- Holds one end of a standing toothed belt above a gantry beam. 60 a year.
- Datum: the beam's top face, z = 0, with the belt's centre line at y = 0.
- The beam is 200 mm wide, from y = −100 to 100. Its long edges are rounded to 16 mm, so its top is flat from y = −84 to 84.
- A 15 mm lid goes on top; its upper face must lie at z = 140.
- Along the belt the lid carries, in order: a 20 mm abutment for tension screws, a 15 mm gap, a 110 mm clamp slide and 5 mm of margin. The slide is 150 mm wide, centred on the belt.
- The lid's threads for the slide are tapped right through, from above, once it is in place; the tap needs free space below.
- Load: 4.6 kN along the belt at z = 175.
- Room: 300 mm across the belt. Dry, dusty hall.

This is a short, stiff box, so I saw it from rectangular tube: four walls in one cut, open inside for the tap. The stack on the lid adds up to 20 + 15 + 110 + 5 = 150 mm, which sets the tube's size along the belt. The lid's height sets the length, 140 − 15 = 125 mm.

Across the belt the tube measures 250 mm, with a 6 mm wall. It stands off centre, from y = −90 to 160, and 190 mm of it lies over the beam; the rest overhangs toward the bridge's inside. It is welded from its outer face to the end of the beam's flat, y = −90 to 84, which is 174 mm. The outer wall stands over the beam's rounded edge, where the weld must fill a gap of up to 1.2 mm.

The belt's moment at the foot is 4.6 kN × 0.175 m = 805 N m. Only the welded 174 mm carry it there; their section modulus is about 160,000 mm³, so the foot sees about 5 N/mm². Stiffness rather than strength is the gain: the belt's anchor must not nod when the carriage brakes. S235 matches the beam and welds to it without trouble.

The part in CadQuery (millimetres):

```python
"""Pedestal. z = 0 is the beam's top face; y = 0 is the tube's middle, 35 mm from the belt's centre line toward the bridge's inside."""

import cadquery as cq

LEG_H = 2250
LEG_PAD_T = 25
BRIDGE_PAD_T = 15
BEAM_H = 300
BEAM_Z = LEG_H + LEG_PAD_T + BRIDGE_PAD_T
BEAM_TOP = BEAM_Z + BEAM_H
PEDESTAL = (150, 250, 6, 12)  # tube: width, depth, wall, corner
PEDESTAL_TOP = 2730
PEDESTAL_LID = 15


def tube(w, h, wall, r, length):
    outer = cq.Workplane("XY").rect(w, h).extrude(length).edges("|Z").fillet(r)
    inner = (
        cq.Workplane("XY")
        .rect(w - 2 * wall, h - 2 * wall)
        .extrude(length)
        .edges("|Z")
        .fillet(r - wall)
    )
    return outer.cut(inner)


result = tube(*PEDESTAL, PEDESTAL_TOP - PEDESTAL_LID - BEAM_TOP)
```
